Guide shaft and air pipe in one: it carries half of a slide's carriage and brings air from a hose fitting at the near end to the far plate.

Measured from the near plate's outer face, along the shaft:

- 0 to 16.5 mm: a 16 mm bore that clamps round the shaft. The hose fitting, 1/8 NPT, enters at 0.
- 16.5 to 244.5 mm: two 16 mm ball bushings travel here, so nothing may stand out or mark the surface.
- 244.5 to 247 mm: a 16 mm seat with a flat floor.
- From 247 mm: an O-ring room, 12.8 mm across and 2.2 mm deep, then an M12 x 1 thread to 263.7 mm. A cross drilling for the air is centred at 264 mm.

Side load: 104 N at mid-span, or 435 N on each bushing, opposed, near the ends. Proof pressure: 1.05 MPa. The piston displaces 245 cm³/s. We build 2,000 a year.

Thick-walled 100Cr6 tube gives a hard running surface and the air way together. It is turned, induction hardened, ground and chromed to 16 mm. Through the 7 mm bore, 245 cm³/s moves at only 6.4 m/s.

The near end holds the taper port, with 2.9 mm of wall left round its thread. The far end has a shoulder at 247 mm and a 15 mm stud, M12 x 1. A neck of 10.4 mm behind the shoulder carries the O-ring.

Tightening is the awkward part, since flats outside would meet the balls or spoil the clamp's grip. I broach a 7 mm hexagon in the bore, 12 to 20 mm from the near end. The key is 8.1 mm across its corners and passes the port's 8.2 mm drilling. At 12 N m the stud pulls about 12 / (0.2 x 0.012) = 5 kN, or 108 MPa in the neck's 46 mm².

The model, in FreeCAD:

```python
"""Hollow shaft."""

import math

import FreeCAD as App
import Part
from FreeCAD import Vector

STROKE = 140
SHAFT_SEAT_D = 16
SHAFT_D = SHAFT_SEAT_D - 0.03  # as ground; the hard chrome brings it to 16 g6
PORT_T = 16.5
BLOCK_L = 86
END_GAP = 1  # carriage to plate, on the stop bolt
SPAN = BLOCK_L + STROKE + 2 * END_GAP
FAR_Y = PORT_T + SPAN
EDGE, LEAD, THREAD_LEAD = 0.3, 0.5, 0.7  # broken edges, lead-in chamfers, thread starts
NPT_PITCH, NPT_TAPER, NPT_GAUGE_D, NPT_HEIGHT = 25.4 / 27, 1 / 16, 9.49, 0.65  # 1/8-27 NPT, ASME B1.20.1: E1 at the face, height 0.63 to 0.75
NPT_D, NPT_CORE = NPT_GAUGE_D + NPT_HEIGHT, NPT_GAUGE_D - NPT_HEIGHT
NPT_DEPTHS, NPT_DRILL = [turns * NPT_PITCH for turns in (0, 3, 6, 9)], 8.2  # nine full turns, of which a fitting takes six
NPT_THREAD = NPT_DEPTHS[-1]
NPT_BORED = (NPT_CORE - NPT_DRILL) / NPT_TAPER
SHAFT_PORT_DRILLED = 12
SHAFT_SEAT = 2.5
HOLLOW_L, AIR_D = FAR_Y + SHAFT_SEAT, 7  # port face to shoulder, and the air bore
KEY_AF, KEY_DEPTH = AIR_D, 8  # hexagon in the air bore: an ISO 2936 key reaches it through the port and tightens the shaft
NECK_D = 10.4
NECK_L = 2.2
STUD_M = 12
STUD_L = 15


def pipe_port(drilled):
    """A 1/8 NPT port: thread and core narrow 1 in 16, and the core runs out into the drilled hole."""
    mouth_r = NPT_D / 2 + EDGE
    sunk = EDGE / (1 - NPT_TAPER / 2)  # where the 90 degree countersink meets the thread
    return [
        (mouth_r, 0),
        (mouth_r - sunk, sunk),
        ((NPT_D - NPT_THREAD * NPT_TAPER) / 2, NPT_THREAD),
        ((NPT_CORE - NPT_THREAD * NPT_TAPER) / 2, NPT_THREAD),
        (NPT_DRILL / 2, NPT_BORED),
        (NPT_DRILL / 2, drilled),
    ]


def half_section(points):
    """A closed outline of (radius, z), to be revolved."""
    corners = [Vector(r, 0, z) for r, z in points]
    return Part.Face(Part.makePolygon(corners + corners[:1]))


def hexagon(af, z):
    r = af / 2 / math.cos(math.radians(30))
    corners = [Vector(r * math.cos(math.radians(60 * i)), r * math.sin(math.radians(60 * i)), z) for i in range(6)]
    return Part.Face(Part.makePolygon(corners + corners[:1]))


end = HOLLOW_L + STUD_L
outline = pipe_port(SHAFT_PORT_DRILLED) + [
    # air bore
    (AIR_D / 2, SHAFT_PORT_DRILLED),
    (AIR_D / 2, end),
    # stud
    (STUD_M / 2 - THREAD_LEAD, end),
    (STUD_M / 2, end - THREAD_LEAD),
    (STUD_M / 2, HOLLOW_L + NECK_L),
    # neck
    (NECK_D / 2, HOLLOW_L + NECK_L),
    (NECK_D / 2, HOLLOW_L),
    # ground shaft
    (SHAFT_D / 2 - LEAD, HOLLOW_L),
    (SHAFT_D / 2, HOLLOW_L - LEAD),
    (SHAFT_D / 2, LEAD),
    (SHAFT_D / 2 - LEAD, 0),
]
shaft = half_section(outline).revolve(Vector(0, 0, 0), Vector(0, 0, 1), 360)
key = hexagon(KEY_AF, SHAFT_PORT_DRILLED).extrude(Vector(0, 0, KEY_DEPTH))
shaft = shaft.cut(key).removeSplitter()

result = shaft
Part.show(result)
```
